A control box has to stand above and behind a truck's right flank, and this post carries one side of it. Measured from the floor under the steering axis, with y toward the forks, it joins two 12 mm pads whose outer faces are at x 358. They are centred at y 48, z 540 and at y 367, z 1,716. Each pad has four M10 screws, at 60 and 150 mm above and below its centre and 15 mm off it toward −y, with tips that may stand through, and a 24 mm cable way between them. Three leads of up to 8 mm must run hidden from one pad to the other. The post takes 150 N sideways at the upper pad, and must stay inside x 450. The yearly need is 200.

Hidden leads call for a hollow section, so I bend one rectangular tube, 100 by 40 by 3 mm, instead of welding up a mitred one. Two 45° bends carry it 319 mm back. Their radius is 250 mm, 2.5 times the tube's depth, which also lets the leads slide round. Some 240 mm stays straight between the bends for the bender's clamp.

Stiffness matters more than strength. From the top screw of the lower pad to the upper pad's centre is 1,026 mm, so 150 N sideways gives about 14 MPa and bends the post 1.2 mm. The upper pad also stands 319 mm behind the lower one, so the load twists the tube, which adds 0.2 mm: 1.4 mm in all. The narrow 40 mm side keeps the outer face at x 398.

The inner wall has 12 mm holes behind the M10 screws, as room for their tips, and a 24 mm hole at each cable way. The outer wall stays unbroken.

CAD program (FreeCAD, mm):

```python
"""Right post. y and z are the truck's; x = 0 is the middle of the tube, which stands at x 378 on the truck."""

import math

import FreeCAD as App
import Part
from FreeCAD import Vector

POST_W, POST_D, POST_WALL, POST_CORNER, POST_BEND = 40, 100, 3, 6, 250
POST_LOW = 353
POST_KNEE = 945
POST_HIGH = 1902
POST_Y = 48
POST_STEP = 319
PAD_OFF = -15
PAD_SCREWS = (-150, -60, 60, 150)
POST_WAY = 24
CAB_LOW = 1532
CAB_TOP = 1900
CAB_MID = (CAB_LOW + CAB_TOP) / 2
PADS = [(POST_Y, 540), (POST_Y + POST_STEP, CAB_MID)]
X, Z = Vector(1, 0, 0), Vector(0, 0, 1)


def holes(spots, way, d, depth):
    return [Part.makeCylinder(d / 2, depth, Vector(*spot), way) for spot in spots]


def pad_holes(pad):
    y, z = PADS[pad]
    return [(y + PAD_OFF, z + dz) for dz in PAD_SCREWS]


def pad_way(pad):
    return (PADS[pad][0] + PAD_OFF, PADS[pad][1])


POST_PATH = [(POST_Y, POST_LOW), (POST_Y, POST_KNEE), (POST_Y + POST_STEP, POST_KNEE + POST_STEP), (POST_Y + POST_STEP, POST_HIGH)]


def post_path():
    """The post's middle line, with a bend at each of its two 45 degree corners."""
    start, knee, shoulder, end = [Vector(0, y, z) for y, z in POST_PATH]
    half = math.radians(22.5)
    reach = POST_BEND * math.tan(half)
    slope = (shoulder - knee).normalize()
    side = Vector(0, POST_BEND * math.cos(half), -POST_BEND * math.sin(half))

    a = knee - Z * reach
    b = knee + slope * reach
    c = shoulder - slope * reach
    d = shoulder + Z * reach
    low_mid = a + Vector(0, POST_BEND, 0) - side
    high_mid = d - Vector(0, POST_BEND, 0) + side
    return Part.Wire([
        Part.makeLine(start, a),
        Part.Arc(a, low_mid, b).toShape(),
        Part.makeLine(b, c),
        Part.Arc(c, high_mid, d).toShape(),
        Part.makeLine(d, end),
    ])


def rounded_rectangle(w, d, r):
    """A section of the post at its foot."""
    x, y = w / 2 - r, d / 2 - r
    arcs = [
        Part.makeCircle(r, Vector(cx, POST_Y + cy, POST_LOW), Z, angle, angle + 90)
        for cx, cy, angle in ((x, y, 0), (-x, y, 90), (-x, -y, 180), (x, -y, 270))
    ]
    edges = []
    for i, arc in enumerate(arcs):
        before = arcs[i - 1]
        edges.append(Part.makeLine(before.valueAt(before.LastParameter), arc.valueAt(arc.FirstParameter)))
        edges.append(arc)
    return Part.Wire(edges)


def make_right_post():
    path = post_path()
    outer = rounded_rectangle(POST_W, POST_D, POST_CORNER)
    inner = rounded_rectangle(POST_W - 2 * POST_WALL, POST_D - 2 * POST_WALL, POST_CORNER - POST_WALL)
    post = path.makePipeShell([outer], True, False).cut(path.makePipeShell([inner], True, False))
    post = post.removeSplitter()

    tools = []
    for pad in (0, 1):
        tools += holes([(-POST_W / 2, *spot) for spot in pad_holes(pad)], X, 12, POST_WALL)  # room for the screws' tips
        tools += holes([(-POST_W / 2, *pad_way(pad))], X, POST_WAY, POST_WALL)
    return post.cut(tools).removeSplitter()


result = make_right_post()
Part.show(result)
```
